Under a work platform hangs a hinged guard that the ground must not be able to fold up. A crank with a 16 mm pin swings it down and should then lock it. With the guard down, measure from its hinge axis. The guard's inner face is 20 mm outward and runs from 6.5 to 112 mm below. The crank's pivot is 403 mm inward and 213 mm up, and the pin's centre runs at a radius of 398 mm. The pin is 14 mm long between the crank and its head. The guard is fully down when the pin is 85 mm inward and 26 mm below; the crank then turns 3° more, to 98 inward and 42 below. Design the piece on the guard's inner face that the pin pushes down and then locks. The ground may push the guard's lower edge inward with 4 kN. Dirt gets in, and nobody greases it. 6,000 a year.

The pin does two jobs, so the piece has two working edges. The upper one runs parallel to the line from the hinge to the pin, 0.5 mm clear of the pin, which presses on it to swing the guard down. Round the corner a second edge stands square to the crank, about 0.2 mm clear of the pin. When the ground pushes the guard, the force runs along the crank and passes about 1.5 mm from its pivot, so it can hardly turn it.

That force is 4 kN × 112/95 = 4.7 kN. At the 50 mm root on the guard it bends the 12 mm plate with about 54 MPa.

Dirt and a bare sliding pin call for wear plate of 450 HB, laser-cut. It is preheated for welding, and the working edges are masked from paint. Their corners are rounded to 5 mm, so that the pin slips past.

The part in CadQuery (millimetres):

```python
"""Guard catch, placed as with the guard down.

y runs outward from the machine's middle and z up from the ground; the hinge axis, from which the brief measures, is at GUARD_HINGE.
"""

from math import asin, atan2, cos, degrees, dist, radians, sin
import cadquery as cq

PLATE = 12
FLOAT = 0.5
HALF_W = 585
PIVOT_D = 16
GUARD_HINGE = (553, 132)
GUARD_SWING = 90
CRANK_PIVOT = (150, 345)
CRANK = 398
DWELL = 3
FINGER_PLAY = 2  # not used here: the pin's play at the finger, a second piece on the guard, by which the pin lifts it


def polar(origin, length, angle):
    return origin[0] + length * cos(radians(angle)), origin[1] + length * sin(radians(angle))


def heading(a, b):
    return degrees(atan2(b[1] - a[1], b[0] - a[0]))


CRANK_MID, CRANK_SPAN = heading(CRANK_PIVOT, GUARD_HINGE), dist(CRANK_PIVOT, GUARD_HINGE)
CRANK_SWING = degrees(asin(CRANK_SPAN / CRANK * sin(radians(GUARD_SWING / 2)))) - GUARD_SWING / 2
CRANK_DOWN = CRANK_MID - CRANK_SWING - DWELL


def outline(*corners):
    """A polygon; a corner with a third number is rounded to that radius."""
    plate = cq.Workplane("YZ").polyline([c[:2] for c in corners]).close().extrude(PLATE / 2, both=True)
    for y, z, r in (c for c in corners if len(c) == 3):
        plate = plate.edges(cq.selectors.NearestToPointSelector((0, y, z))).fillet(r)
    return plate


def slot_edge(r, side):
    angle = CRANK_MID + 180 + GUARD_SWING / 2
    return polar(polar(GUARD_HINGE, r, angle), PIVOT_D / 2 + (FINGER_PLAY if side > 0 else FLOAT), angle - side * 90)


lock = polar(CRANK_PIVOT, CRANK + PIVOT_D / 2 + FLOAT, CRANK_DOWN - 2)
plate = outline((HALF_W - PLATE, 40), (HALF_W - PLATE, 90), slot_edge(40, -1), (*slot_edge(86, -1), 5), (*lock, 5), (470, 50, 8))

result = plate
```
